- Front label of a lab instrument: it frames three status lamps and one push key.
- It lies in a recess 141.6 × 20.1 mm, corners R1.8, 0.25 mm deep, and should end flush.
- From the recess's centre, the lamps are at x −51, −24.5 and 2, y −2. The holes behind them are 6 × 7 mm and covered by a clear film.
- The key's cap is 23.5 × 12.5 mm, at x 49.5, y 0. It moves 0.25 mm through the label and must not rub.
- Gets wiped with water and 70% ethanol. 200 a year.

Wiping with ethanol rules out a paper label, so this is polyester film with adhesive on the back. At 0.25 mm it fills the recess exactly, and a cloth finds no edge to lift.

The outline is 141 × 19.5 mm with 1.5 mm corners. That leaves 0.3 mm all round for placing it by hand.

Each lamp shows through a slit of 2 × 6 mm, much narrower than the hole behind it. The slit gives a crisp mark and hides the hole's edge even if the label sits slightly off. The key's window is 24.7 × 13.7 mm, 0.6 mm clear of the cap on every side, and still leaves 2.9 mm of film above and below. With only 0.3 mm a side, a label laid 0.3 mm off, as the recess allows, touches the cap, and the key rubs. This window keeps 0.3 mm clear even then.

Everything is one flat laser cut, so a change of layout costs no tool.

The part in CadQuery (millimetres):

```python
"""Control strip."""

import cadquery as cq

STRIP = (141, 19.5)
FILM = 0.25
LAMP_X = (-51, -24.5, 2)
LAMP_Y = -2
KEY_X = 49.5
KEY = (23.5, 12.5)


def panel_windows(lamp):
    lamps = (
        cq.Workplane("XY")
        .pushPoints([(x, LAMP_Y) for x in LAMP_X])
        .rect(*lamp)
        .extrude(FILM)
        .edges("|Z")
        .fillet(0.5)
    )
    key = (
        cq.Workplane("XY")
        .center(KEY_X, 0)
        .rect(KEY[0] + 1.2, KEY[1] + 1.2)  # clears the cap even if the label sits 0.3 off
        .extrude(FILM)
        .edges("|Z")
        .fillet(1.3)
    )
    return lamps.union(key)


strip = (
    cq.Workplane("XY")
    .rect(*STRIP)
    .extrude(FILM)
    .edges("|Z")
    .fillet(1.5)
    .cut(panel_windows((2, 6)))
)

result = strip
```
